We need the shoe half that carries a toy robot's foot drive, on the side toward the other leg. Positions are (rearward of the leg's line, height over floor), depths inward from the seam, in mm.
- Gear case: from -15.2 to 35.7, height 3.3 to 28.6, depth to 15.4; a 3.8 boss at (6.3, 12) goes on to 16.5. Its lugs, at (-19, 21) and (37.6, 18.2), lie between depths 3.5 and 4.7 with 4.8 holes; the lid's lugs lie on them with 2.6 holes, and screws come from the seam side.
- Ankle (17, 34.5): the shin has a 7.24 bore behind a face at depth 10.1, and a stop slot, radii 7.4 to 10.2, from 54.7° to 125.3°, for 10° either way. The shin's neck, from -10.5 to 30.5 and to depth 10, reaches down into the shoe to height 29.6.
- Roller: 16 diameter at (-25, 8), to depth 2; its 2 mm pin ends at 6.5.
- Drive wheel: 24 diameter at (27, 12), in the outer half, from 0.8 beyond the seam.
- The outer shoe half has 4.6 screw posts at (-36.7, 17.6) and (35.6, 27.4), tips 1 past the seam.
- A 15 dome's 17.2 × 1 flange at (-21.2, 31.1), tilted 5°, is shared with the outer half.

The other foot's space begins at depth 28. Expect 20 N at the toe. 100,000 yearly.

The gear case hangs lower than my sole: its underside is 3.3 mm over the floor and the sole is at 4. So the sole has a long opening there, and the case passes through it. The shoe is about 21 mm deep, which leaves 7 mm to the other foot's space.

It is an ABS moulding with 1.5 mm walls, opened square to the seam. Two posts carry the gear case: their 4.6 mm tips centre its lugs, and shoulders at depth 4.7 bear them. A rib braces the rear post.

Screw heads belong on this hidden side, so the two shoe screws sit in deep bosses here, each with a socket for the other half's post. A 7 mm peg turns in the shin, with a lug of radii 7.7 to 9.9 mm as the stop. A 2.1 mm socket holds the roller's pin. The opening's edges lean 3.5°, so that core and cavity close on each other without rubbing.

CAD program (CadQuery, mm):

```python
"""Left foot inner. X runs to the rear from the leg's line, Y up from the floor. Depths are drawn along +Z; the last step mirrors the part, so that it lies along -Z."""

import math
import cadquery as cq

ARC = "arc"


def polar(at, radius, degrees):
    return (at[0] + radius * math.cos(math.radians(degrees)), at[1] + radius * math.sin(math.radians(degrees)))


def turned(points, degrees, to):
    """The points turned about the origin, and the origin moved to another point."""
    c, s = math.cos(math.radians(degrees)), math.sin(math.radians(degrees))
    return [(to[0] + x * c - y * s, to[1] + x * s + y * c) for x, y in points]


def rectangle(x0, y0, x1, y1):
    return [(x0, y0), (x1, y0), (x1, y1), (x0, y1)]


def drop(big, big_r, small, small_r):
    """The outline round two circles."""
    way = math.degrees(math.atan2(small[1] - big[1], small[0] - big[0]))
    spread = math.degrees(math.acos((big_r - small_r) / math.dist(big, small)))
    return [
        polar(big, big_r, way + spread),
        (*polar(big, big_r, way + 180), ARC),
        polar(big, big_r, way - spread),
        polar(small, small_r, way - spread),
        (*polar(small, small_r, way), ARC),
        polar(small, small_r, way + spread),
    ]


def sector(about, inner, outer, first, last):
    """The outline of a piece of a ring."""
    middle = (first + last) / 2
    return [
        polar(about, outer, first),
        (*polar(about, outer, middle), ARC),
        polar(about, outer, last),
        polar(about, inner, last),
        (*polar(about, inner, middle), ARC),
        polar(about, inner, first),
    ]


WALL, RIB, DRAFT, INNER_DRAFT = 1.5, 1.2, 1.2, 0.6
SHUT_OFF, GATE_ROOM = 3.5, 0.7  # the lean of faces on which core and cavity meet, and the room for what is left of a gate
PLAY = 0.2
PILOT_D, CLEAR_D, COUNTERBORE_D, PILOT_MOST = 1.8, 2.6, 4.7, 20
POST_D, SHOULDER_D, WELL_D, SPIGOT, WELL_FLOOR = 4.6, 6.6, 7.0, 1.0, 1.5
ANKLE = (17, 34.5)
ANKLE_NECK = (
    (27, -9.4, 29.8, 10, 3, 5),
    (31, -10.3, 30.3, 10, 3, 5),
    (35, -10.5, 30.5, 10, 3, 5),
    (40, -9.9, 30, 10, 3, 5),
    (44, -8.7, 28, 10, 3, 5),
    (49, -6.3, 24, 10, 3, 5),
)
ANKLE_LAND = 10.1
ANKLE_PIN_D = 7
ANKLE_HUB_FOOT = 5.8
ANKLE_LUG_FOOT = 8.2
ANKLE_LUG_R, ANKLE_LUG = (7.7, 9.9), (65, 115)
ANKLE_EAR_R, ANKLE_TAIL, ANKLE_TAIL_R, ANKLE_DISH_D, ANKLE_EAR_INNER = 10.2, (27, 36), 3.4, 8, 20
SOLE_Z, SHOE_TOP, TOE_SPRING = 4, 34.6, [(-50, 8), (-31, 4)]
SHOE = (
    (3, -41.5, 46, 20.9, 3.3, 4.5),
    (19.4, -37, 43.8, 18.9, 3.3, 4.5),
    (22, -36.2, 41.8, 18.4, 3.3, 4.2),
    (36, -32, 38.4, 15.6, 3.3, 4.2),
)
SHOE_CHAMFER = ((3, -37.8, 40.2, 16.8, 3.3, 5), (37, -61.4, 63.8, 40.4, 3.3, 5))
SHOE_ROOF = ((2, -96, 96, 74, 3.3, 4.2), (35.2, -25.6, 35, 10, 3.3, 4.2))
TOE_CAP = ((2, -43.8, 10, 21.3, 2.8), (26, -40, 10, 19.6, 2.3))
TOE_LEDGE = ((1, -68, 74, 50, 3.3), (24.6, -34.8, 40.8, 17.4, 3.3))
TOE_CAP_END, TOE_CAP_BEVEL = [(-70, -14), (-13, -14), (-13, 8), (-17, 17.6, ARC), (-26, 24), (-44, 33), (-70, 33)], 35
KEEL, KEEL_W = [(-39.6, 7.4), (-37.2, 3.8, 1), (-32, 3.8), (-32, 5.2), (-38, 7.4)], 14
FOOT_SCREWS = [(-36.7, 17.6), (35.6, 27.4)]
DOME_AT = (-21.2, 31.1)
DOME_D = 15
DOME_FLANGE_D = 17.2
INSTEP_SLOPE = 5
INSTEP = turned([(10, WALL + 1.1), (-30, WALL + 1.1)], INSTEP_SLOPE, DOME_AT)
SHOE_SIDE = [*TOE_SPRING, (50, SOLE_Z), (50, SHOE_TOP), *INSTEP]
WHEEL_D = 24
SHAFT_D = 2
ROLLER_D, ROLLER_W, ROLLER_FROM, ROLLER_PIN_L = 16, 15, -2, 24
ROLLER_SLOT, WHEEL_SLOT = 17.8, 22.8  # their lengths in the sole
AXLE, ROLLER = (27, WHEEL_D / 2), (-25, ROLLER_D / 2)
CASE_SEAM = 3.5
CASE_DEPTH = 11.9
GEAR_CASE = (-15.2, 35.7)
CASE_SCREWS = [(-19, 21), (37.6, 18.2)]


def grown(points, by):
    """The outline moved outward, square to its sides; corners are mitred."""
    area = sum(a[0] * b[1] - b[0] * a[1] for a, b in zip(points, [*points[1:], points[0]]))
    if area <= 0:
        points = points[::-1]
    spots, count = [cq.Vector(*p[:2]) for p in points], len(points)

    def way(k, step):
        a, b = spots[k], spots[(k + step) % count]
        if points[k][2:] == (ARC,):
            c = spots[(k - step) % count]
        elif points[(k + step) % count][2:] == (ARC,):
            c = spots[(k + 2 * step) % count]
        else:
            return (b - a).normalized() * step
        tangent = (b - a) * (1 / (b - a).Length ** 2) - (c - a) * (1 / (c - a).Length ** 2)
        return tangent.normalized() * step

    out = []
    for k, point in enumerate(points):
        before, after = way(k, -1), way(k, 1)
        mitre = (before + after) * (by / (1 + before.dot(after)))
        extra = point[2:]
        if extra and extra != (ARC,):
            extra = (max(extra[0] + math.copysign(1, before.cross(after).z) * by, 0.1),)
        out.append((point[0] + mitre.y, point[1] - mitre.x, *extra))
    return out


def outline(points, z=0.0):
    spots, count, chain = [cq.Vector(*p[:2], z) for p in points], len(points), []
    for k, (point, spot) in enumerate(zip(points, spots)):
        if len(point) == 2 or point[2] == ARC:
            chain.append((spot, point[2:] == (ARC,)))
            continue
        back, on = (spots[k - 1] - spot).normalized(), (spots[(k + 1) % count] - spot).normalized()
        half = math.acos(back.dot(on)) / 2
        reach, sag = point[2] / math.tan(half), point[2] / math.sin(half) - point[2]
        chain += [(spot + back * reach, False), (spot + (back + on).normalized() * sag, True), (spot + on * reach, False)]
    edges = []
    for k, (spot, midway) in enumerate(chain):
        (following, bent), (last, _) = chain[(k + 1) % len(chain)], chain[(k + 2) % len(chain)]
        if not midway:
            edges.append(cq.Edge.makeThreePointArc(spot, following, last) if bent else cq.Edge.makeLine(spot, following))
    return cq.Wire.assembleEdges(edges)


def prism(points, z0=-2.0, z1=40.0, draft=DRAFT, true_at=0.0, bevel=0.0):
    """An outline drawn out from z0 to z1. It has its sizes at z = true_at, narrows with Z by the draft, and may end in a bevel."""
    slope = math.tan(math.radians(draft))
    levels = [(z0, 0), (z1 - bevel, 0), (z1 - 0.3 * bevel, 0.3 * bevel), (z1, bevel)] if bevel else [(z0, 0), (z1, 0)]
    return cq.Solid.makeLoft([outline(grown(points, (true_at - z) * slope - less), z) for z, less in levels], True)


def lathe(profile, places):
    """A turned form from (radius, height) points, upright at each place."""
    piece = cq.Workplane("XZ").polyline(profile).close().revolve(360, (0, 0), (0, 1)).val()
    return cq.Workplane("XY").pushPoints(places).eachpoint(lambda loc: piece.moved(loc))


def running(steps):
    """The running total of the steps, from 0."""
    totals = [0]
    for step in steps:
        totals.append(totals[-1] + step)
    return totals


def evenly(rows, count):
    """Rows at even steps, on curves that pass through the given ones without overshoot."""
    steps = [math.hypot(b[0] - a[0], max(abs(v - u) for u, v in zip(a[1:4], b[1:4]))) for a, b in zip(rows, rows[1:])]
    rates = [[(v - u) / h for u, v in zip(a, b)] for a, b, h in zip(rows, rows[1:], steps)]
    slopes = [
        rates[0],
        *([2 * p * q / (p + q) if p * q > 0 else 0 for p, q in zip(a, b)] for a, b in zip(rates, rates[1:])),
        rates[-1],
    ]
    marks, out = running(steps), []
    for i in range(count):
        s = marks[-1] * i / (count - 1)
        k = min(sum(mark <= s for mark in marks), len(steps)) - 1
        t, h = (s - marks[k]) / steps[k], steps[k]
        out.append([
            (1 + 2 * t) * (1 - t) ** 2 * a + t * (1 - t) ** 2 * h * p + t * t * (3 - 2 * t) * b + t * t * (t - 1) * h * q
            for a, b, p, q in zip(rows[k], rows[k + 1], slopes[k], slopes[k + 1])
        ])
    return out


def arch(place, x0, x1, depth, fullness, lean, sink=0.3, spans=14):
    """One section: an arch over the seam, whose legs lean in by the draft, closed by a line between its feet."""
    turns = [k * math.pi / 200 for k in range(201)]
    powers = [2 / fullness[-1 if t < math.pi / 2 else 0] for t in turns]
    fine = [
        (math.copysign(abs(math.cos(t)) ** p, math.cos(t)), math.sin(t) ** p if 0 < k < 200 else 0)
        for k, (t, p) in enumerate(zip(turns, powers))
    ]
    run = running([math.dist(a, b) for a, b in zip(fine, fine[1:])])
    unit = []
    for k in range(spans + 1):
        s = run[-1] * k / spans
        i = min(sum(mark <= s for mark in run), 200) - 1
        unit.append([a + (b - a) * (s - run[i]) / (run[i + 1] - run[i]) for a, b in zip(fine[i], fine[i + 1])])
    half, high = (x1 - x0) / 2, depth + sink
    lean = min(lean * high, 0.5 * half)
    points = [cq.Vector(x0 + half + (half - lean * v) * u, place, high * v - sink) for u, v in unit]
    legs = [cq.Vector(-lean, 0, way * high) * (run[-1] / spans) for way in (1, -1)]
    edge = cq.Edge.makeSpline(points, tangents=legs, parameters=[float(k) for k in range(spans + 1)], scale=False)
    return cq.Wire.assembleEdges([edge, cq.Edge.makeLine(edge.endPoint(), edge.startPoint())])


def form(rows, inset=0.0, count=22):
    """A sculpted half body through its rows, less a layer of that thickness."""
    rows, arches = evenly(rows, count), []
    for k, (place, x0, x1, depth, *fullness) in enumerate(rows):
        a, b = rows[max(k - 1, 0)], rows[min(k + 1, count - 1)]
        rates = [way * (b[i] - a[i]) / (b[0] - a[0]) for i, way in ((1, -1), (2, 1), (3, 1))]
        steepest = max(rates, key=abs)
        slide = inset * steepest / math.hypot(1, steepest)
        less = [inset * math.hypot(1, rate) - rate * slide for rate in rates]
        lean = math.tan(math.radians(DRAFT)) * min(math.hypot(1, max(map(abs, rates[:2]))), 6)
        arches.append(arch(place + slide, x0 + less[0], x1 - less[1], depth - less[2], fullness, lean))
    return cq.Solid.makeLoft(arches)


def tiers(rows, inset=0.0):
    """A half body with a crease at each row and straight flanks between them, less a layer of that thickness."""
    flanks = [[math.hypot(1, (b[i] - a[i]) / (b[0] - a[0])) for i in (1, 2, 3)] for a, b in zip(rows, rows[1:])]
    sections = []
    for k, (place, x0, x1, depth, *fullness) in enumerate(rows):
        slant = [max(values) for values in zip(*flanks[max(k - 1, 0):k + 1])]
        lean = math.tan(math.radians(DRAFT)) * max(slant[:2])
        sections.append(arch(place, x0 + inset * slant[0], x1 - inset * slant[1], depth - inset * slant[2], fullness, lean))
    return cq.Solid.makeLoft(sections, True)


def rib(points, start=0.0, end=40.0):
    return prism(points, start, end, -INNER_DRAFT, start)


def posts(places, tip, shoulder):
    """Screw posts, cored from the tip, with a lead-in and a shoulder."""
    top, bore, r = tip + 40, PILOT_D / 2, POST_D / 2
    return lathe([
        (bore + 0.2, tip),
        (r - 0.3, tip),
        (r, tip + 0.3),
        (r + (shoulder - tip) / 100, shoulder),
        (SHOULDER_D / 2, shoulder),
        (SHOULDER_D / 2 + 0.42, top),
        (0, top),
        (0, tip + PILOT_MOST),
        (bore - 0.16, tip + PILOT_MOST),
        (bore + 0.03, tip + 0.3),
    ], places)


def wells(places):
    """Bosses round the screws' counterbores, each with a socket for the tip of the post."""
    socket, outer = (POST_D + PLAY) / 2, WELL_D / 2
    return lathe([(socket, 0), (outer, 0), (outer + 0.45, 40), (0, 40), (0, SPIGOT), (socket, SPIGOT)], places)


def counterbores(places):
    seat = SPIGOT + WELL_FLOOR
    return lathe([
        (0, 0.5),
        (CLEAR_D / 2, 0.5),
        (CLEAR_D / 2, seat),
        (COUNTERBORE_D / 2, seat),
        (COUNTERBORE_D / 2 + 0.42, seat + 40),
        (0, seat + 40),
    ], places)


def sockets(places, d, foot, deep, outer):
    return lathe([
        (d / 2, foot),
        (outer / 2, foot),
        (outer / 2 + 0.42, foot + 40),
        (0, foot + 40),
        (0, foot + deep),
        (d / 2 - deep / 100, foot + deep),
    ], places)


def ankle_ear(top, inset=0.0):
    """A drop-shaped cup: round at its face, with a tail that runs back to the shin's neck."""
    rim, nose = ANKLE_LAND + 0.3, polar(ANKLE, 1.6, 8)
    levels = [
        (rim - inset, ANKLE_EAR_R, ANKLE_TAIL, ANKLE_TAIL_R),
        (top - 1.3 - inset / 2, ANKLE_EAR_R - 0.5, nose, ANKLE_EAR_R - 1.3),
        (top - inset, ANKLE_EAR_R - 1.7 + inset / 2, nose, ANKLE_EAR_R - 2.5 + inset / 2),
    ]
    return cq.Solid.makeLoft([outline(drop(ANKLE, r - inset, tail, tail_r - inset * 1.1), z) for z, r, tail, tail_r in levels], True)


def shoe(inset=0.0):
    """Flanks with a ledge round the heel, and a toe cap whose ledge dips where it stands out furthest. A chamfer runs round the sole and a bevel round the top."""
    toe = (
        cq.Workplane(obj=tiers(TOE_CAP, inset))
        .intersect(tiers(TOE_LEDGE, inset))
        .intersect(prism(grown(TOE_CAP_END, -inset), draft=TOE_CAP_BEVEL, true_at=22))
    )
    return (
        cq.Workplane(obj=tiers(SHOE, inset))
        .union(toe)
        .intersect(tiers(SHOE_CHAMFER, inset))
        .intersect(tiers(SHOE_ROOF, inset))
        .intersect(prism(grown(SHOE_SIDE, -inset)))
    )


def sole_slot(x0, x1, depth):
    return prism(rectangle(x0, 1, x1, 7.6), -2, depth, SHUT_OFF)


top, hub, pin, roller_end = ANKLE_EAR_INNER, ANKLE_LAND + PLAY, ANKLE_PIN_D / 2, -ROLLER_FROM

hub_bar = (
    cq.Workplane("XY", origin=(*ANKLE, ANKLE_HUB_FOOT - 1))
    .circle(ANKLE_EAR_R - 0.15)
    .extrude(hub + 0.4 - (ANKLE_HUB_FOOT - 1))
)
dish = cq.Solid.makeCone(
    ANKLE_DISH_D / 2,
    ANKLE_DISH_D / 2 + 0.6 * math.tan(math.radians(40)),
    0.6,
    cq.Vector(*ANKLE, top - 0.5),
    cq.Vector(0, 0, 1),
)
skin = (
    shoe()
    .union(prism(KEEL, -2, KEEL_W / 2, bevel=0.7))
    .union(ankle_ear(top))
    .union(hub_bar)
    .cut(dish)
    .cut(counterbores(FOOT_SCREWS))
)

neck = cq.Workplane(obj=form(ANKLE_NECK, -0.7, count=8)).intersect(
    cq.Workplane("XY").box(200, 200, 2 * (ANKLE_LAND + 0.2))
)
room = (
    shoe(WALL)
    .union(ankle_ear(top, WALL))
    .union(neck)
    .union(prism(drop(ANKLE, ANKLE_EAR_R + 0.1, ANKLE_TAIL, ANKLE_TAIL_R + 0.1), -2, ANKLE_LAND + 0.3, SHUT_OFF, ANKLE_LAND))
    .union(sole_slot(ROLLER[0] - ROLLER_SLOT / 2, ROLLER[0] + ROLLER_SLOT / 2, roller_end + 0.6))
    .union(sole_slot(AXLE[0] - WHEEL_SLOT / 2, AXLE[0] + WHEEL_SLOT / 2, 0.6))
    .union(sole_slot(GEAR_CASE[0] - 1.5, GEAR_CASE[1] - 0.7, CASE_SEAM + CASE_DEPTH + PLAY))
)

# The core's face, on which the rim of the shell is formed.
room = room.union(cq.Workplane("XY", origin=(-100, -140, -20)).box(200, 460, 20, centered=False))

ankle_pin = lathe([
    (2.2, ANKLE_HUB_FOOT),
    (pin - 0.4, ANKLE_HUB_FOOT),
    (pin - 0.05, ANKLE_HUB_FOOT + 0.5),
    (pin + 0.02, hub),
    (4.6, hub),
    (4.85, 30),
    (1.9, 30),
], [ANKLE])
room = (
    room.cut(wells(FOOT_SCREWS))
    .cut(ankle_pin)
    .cut(rib(sector(ANKLE, *ANKLE_LUG_R, *ANKLE_LUG), ANKLE_LUG_FOOT))
    .cut(sockets([ROLLER], SHAFT_D + 0.1, roller_end + 0.25, (ROLLER_PIN_L - ROLLER_W) / 2, 4.4))
    .cut(rib(rectangle(ROLLER[0] - 1.9, SOLE_Z + 1, ROLLER[0] + 1.9, ROLLER[1] - 1.1), roller_end + 0.5))
    .cut(posts(CASE_SCREWS, CASE_SEAM + 0.1, CASE_SEAM + RIB))
    .cut(rib(turned(rectangle(1.4, -1.8, 6, 1.8), 30, CASE_SCREWS[1]), CASE_SEAM + RIB + 0.3))
    .cut(rib(turned(rectangle(-RIB / 2, -2, RIB / 2, 4), INSTEP_SLOPE, DOME_AT)))
)

dome_plane = cq.Plane(origin=(*DOME_AT, 0), xDir=(0, 0, -1), normal=(*polar((0, 0), 1, INSTEP_SLOPE), 0))
dome = (
    cq.Workplane(dome_plane)
    .polyline([
        (0, -0.05),
        (DOME_FLANGE_D / 2 + GATE_ROOM, -0.05),
        (DOME_FLANGE_D / 2 + GATE_ROOM, 1.12),
        (DOME_D / 2 + 0.1, 1.17),
        (DOME_D / 2 + 0.1, 7),
        (0, 7),
    ])
    .close()
    .revolve(360, (0, 0), (0, 1))
)
room = room.union(dome)

result = skin.cut(room).mirror("XY")
```
